The moving plate of an air slide carries the customer's tool. y is measured from the cylinder's axis, z from the base, x from the plate's middle.

- Two ball carriages at x = ±28, y = -39, 32 mm wide, tops at z = 35.5; M3 threads on 20 x 25, 4 deep.
- The cylinder's top is at z = 31.5, out to y = ±22.5.
- A 20 x 20 mm drive block at the centre, z = 32.8 to 37.8, pushes with 251 N. It needs 0.5 mm of float sideways and upward, and is out of sight when the plate is lowered over it.
- An 8.4 mm steel band rises from z = 31.2 to 39.2 at the centre, and is down again at x = ±45.5.
- Wiper strips under the plate at y = ±13.4 and 20; a wiper cover 6 mm thick on each end.
- Tool: four M5 on 50 x 40, centred at y = -12.5.
- Load 17.6 kg, or 16 N m of roll. Height limit z = 52. 3,000 a year.

Dovetails, shoulder and top lands all run lengthwise, so the plate is extruded in 6063-T6 and only its working faces are milled. It is 100 x 78 mm with its top at z = 46. Two lands stand 0.8 mm proud, so the tool rests on milled faces.

Eight M3 screws hold it to the carriages, and a shoulder at y = -23 lies against their edge to set it square. The pocket for the drive block is 20.08 mm along the stroke and 21 across, with a 0.5 mm lead-in, because the plate is lowered over the block blind.

The band gets an arched channel 10 mm wide, cut at 90 mm radius. That leaves 4.9 mm of metal above it. The roll load is 260 N on the far edge. Even if the whole 88 mm length were that thin, 260 × 26 N mm would give about 19 MPa. Anodising protects it.

The part in CadQuery (millimetres):

```python
"""Table."""

import math
import cadquery as cq

HALF_W = 22.5  # half the width of the cylinder's top and of the wiper covers
NEAR_Y = -55.5  # rail-side edge
RAIL_Y, RAIL_Z = -39, 19.5
BLOCK_W = 32
BLOCK_H = 16
BLOCK_SPACING = 56
BLOCK_HOLES = (20, 25)
BODY_H = 31.5
BAND_Z = 31.2
M3_CLEAR = 3.4
M3_SINK_D = 6
TABLE_L, TABLE_TOP, TABLE_RELIEF = 100, 46, 0.8
TABLE_LOW = BODY_H + 1
TABLE_SEAT = RAIL_Z + BLOCK_H
NEAR_LAND, FAR_LAND_Y, LAND_SLOPE = (-46, -24), -2.5, 1.4
LOAD_HOLES, LOAD_Y, LOAD_THREAD = (50, 40), -12.5, 8  # four M5
BLOCK_SCREW_Z = 42
TABLE_SHOULDER_Y = RAIL_Y + BLOCK_W / 2  # the blocks' reference edge
CHANNEL_W, CHANNEL_LOW, CHANNEL_TOP, CHANNEL_R, CHANNEL_CORNER = 10, 35.2, 40.7, 90, 2.5  # clears the dust band, slack or taut
STRIP_Y, STRIP_GROOVE = 13.4, (2.2, 3.4, 2.5)  # mouth, floor and depth of a dovetail
SIDE_SCRAPER_Y, SIDE_GROOVE = 20, (1.4, 2.6, 2.5)
END_T = 6
END_X = TABLE_L / 2 - END_T
END_TOP = TABLE_TOP - TABLE_RELIEF
END_SCREW_Y = 15.7
END_SCREW_Z = 40
END_THREAD = 7
COUPLER_L = 20
COUPLER_W = 20
COUPLER_T = 5
COUPLER_Z = 32.8
COUPLER_R = 1.6
COUPLER_PLAY, COUPLER_FLOAT = 0.08, 0.5  # along the stroke; sideways and upward
LEAD_IN = 0.5  # on the shoulder, and at the mouth of the drive block's pocket
SIDES = (-1, 1)
ON_FLOOR = (True, True, False)
BLOCK_SCREWS = [((b * BLOCK_SPACING + i * BLOCK_HOLES[0]) / 2, RAIL_Y + j * BLOCK_HOLES[1] / 2) for b in SIDES for j in SIDES for i in SIDES]
LOAD_SCREWS = [(i * LOAD_HOLES[0] / 2, LOAD_Y + j * LOAD_HOLES[1] / 2) for j in SIDES for i in SIDES]


def outline(points):
    """A closed sketch through (u, v) or (u, v, corner radius)."""
    sketch = cq.Sketch().polygon([p[:2] for p in [*points, points[0]]])
    for u, v, *r in points:
        if r:
            sketch = sketch.reset().vertices(cq.selectors.NearestToPointSelector((u, v, 0))).fillet(r[0])
    return sketch.reset()


def both_sides(half):
    """The points of a half outline, followed by their mirror images."""
    return half + [(-p[0], *p[1:]) for p in reversed(half) if p[0]]


def dovetail(y, groove):
    """The points of a dovetail groove in the table's underside, from -y to +y."""
    mouth, floor, depth = groove
    return [(y + u, z, 0.3) for u, z in both_sides([(-mouth / 2, TABLE_LOW), (-floor / 2, TABLE_LOW + depth)])]


def hole(at, along, d, depth, tap=None, tap_depth=0, countersink=0, angle=140):
    """A drilled hole, with its drill point, thread and countersink, as a solid to cut."""
    r, mouth, sink = d / 2, (tap or d) / 2, countersink / 2
    points = [(0, 0), (sink, 0), (mouth, sink - mouth)] if sink else [(0, 0), (mouth, 0)]
    if tap:
        points += [(mouth, tap_depth), (r, tap_depth)]
    points += [(r, depth), (0, depth + r / math.tan(math.radians(angle / 2)))]
    across = cq.Plane(at, normal=along)
    lengthwise = cq.Plane(at, across.xDir, across.yDir * -1)
    return cq.Workplane(lengthwise).polyline(points).close().revolve(360, (0, 0), (0, 1))


def table_section():
    """The extrusion."""
    channel = both_sides([(-CHANNEL_W / 2 - 0.5, TABLE_LOW, 0.4), (-CHANNEL_W / 2 - 0.5, CHANNEL_LOW, 0.4)])
    shoulder = [(TABLE_SHOULDER_Y, TABLE_SEAT), (TABLE_SHOULDER_Y, TABLE_LOW + LEAD_IN), (TABLE_SHOULDER_Y + LEAD_IN, TABLE_LOW)]
    under = [(NEAR_Y, TABLE_SEAT), *shoulder, *dovetail(-STRIP_Y, STRIP_GROOVE), *channel,
             *dovetail(STRIP_Y, STRIP_GROOVE), *dovetail(SIDE_SCRAPER_Y, SIDE_GROOVE), (HALF_W, TABLE_LOW, 0.4)]
    over = [(HALF_W, TABLE_TOP), (FAR_LAND_Y, TABLE_TOP), (FAR_LAND_Y - LAND_SLOPE, END_TOP), (NEAR_LAND[1] + LAND_SLOPE, END_TOP), (NEAR_LAND[1], TABLE_TOP),
            (NEAR_LAND[0], TABLE_TOP), (NEAR_LAND[0] - LAND_SLOPE, END_TOP), (NEAR_Y, END_TOP, 0.4)]
    return outline(under + over)


BLOCK_SCREW_MOUTHS = [(x, y, TABLE_TOP if y > NEAR_LAND[0] else END_TOP) for x, y in BLOCK_SCREWS]
TABLE_HOLES = {
    "block screw holes": [hole((x, y, TABLE_TOP), (0, 0, -1), M3_CLEAR, TABLE_TOP - TABLE_SEAT + 0.3) for x, y in BLOCK_SCREWS],
    "block screw counterbores": [hole(at, (0, 0, -1), M3_SINK_D, at[2] - BLOCK_SCREW_Z, angle=180, countersink=M3_SINK_D + 0.4) for at in BLOCK_SCREW_MOUTHS],
    "load holes": [hole((x, y, TABLE_TOP), (0, 0, -1), 4.2, LOAD_THREAD + (3 if y < -HALF_W else 1.6), tap=5, tap_depth=LOAD_THREAD, countersink=5.6)
                   for x, y in LOAD_SCREWS],
    "end cover holes": [hole((end * END_X, side * END_SCREW_Y, END_SCREW_Z), (-end, 0, 0), 2.5, END_THREAD + 1.5, tap=3, tap_depth=END_THREAD, countersink=3.4)
                        for end in SIDES for side in SIDES],
}
POCKET = (COUPLER_L + COUPLER_PLAY, COUPLER_W + 2 * COUPLER_FLOAT, COUPLER_R)
POCKET_TOP = COUPLER_Z + COUPLER_T + COUPLER_FLOAT

table = cq.Workplane("YZ").placeSketch(table_section()).extrude(TABLE_L / 2, both=True)

# rebates for the end covers
ends = cq.Workplane("XY").pushPoints([(end * (END_X + END_T / 2), 0) for end in SIDES])
table = table.cut(ends.box(END_T, 2 * HALF_W, TABLE_TOP, centered=ON_FLOOR))
table = table.cut(ends.box(END_T, -2 * TABLE_SHOULDER_Y, TABLE_SEAT, centered=ON_FLOOR))

# curved way for the dust band
channel = both_sides([(CHANNEL_W / 2, BAND_Z), (CHANNEL_W / 2, CHANNEL_TOP, CHANNEL_CORNER)])
arch_z = CHANNEL_TOP - CHANNEL_R
table = table.cut(
    cq.Workplane("YZ")
    .placeSketch(outline(channel))
    .revolve(90, (0, arch_z), (1, arch_z))
    .rotate((0, 0, arch_z), (0, 1, arch_z), -45)
)

# the drive block's pocket
pocket_l, pocket_w, pocket_r = POCKET
pocket = cq.Sketch().rect(pocket_l, pocket_w).vertices().fillet(pocket_r).reset()
pocket_mouth = cq.Sketch().rect(pocket_l + 2 * LEAD_IN, pocket_w + 2 * LEAD_IN).vertices().fillet(pocket_r + LEAD_IN).reset()
underside = cq.Workplane("XY", origin=(0, 0, TABLE_LOW))
table = table.cut(underside.placeSketch(pocket).extrude(POCKET_TOP - TABLE_LOW))
table = table.cut(underside.placeSketch(pocket_mouth).extrude(2 * LEAD_IN, taper=45))

for holes in TABLE_HOLES.values():
    for drilled in holes:
        table = table.cut(drilled)

result = table
```
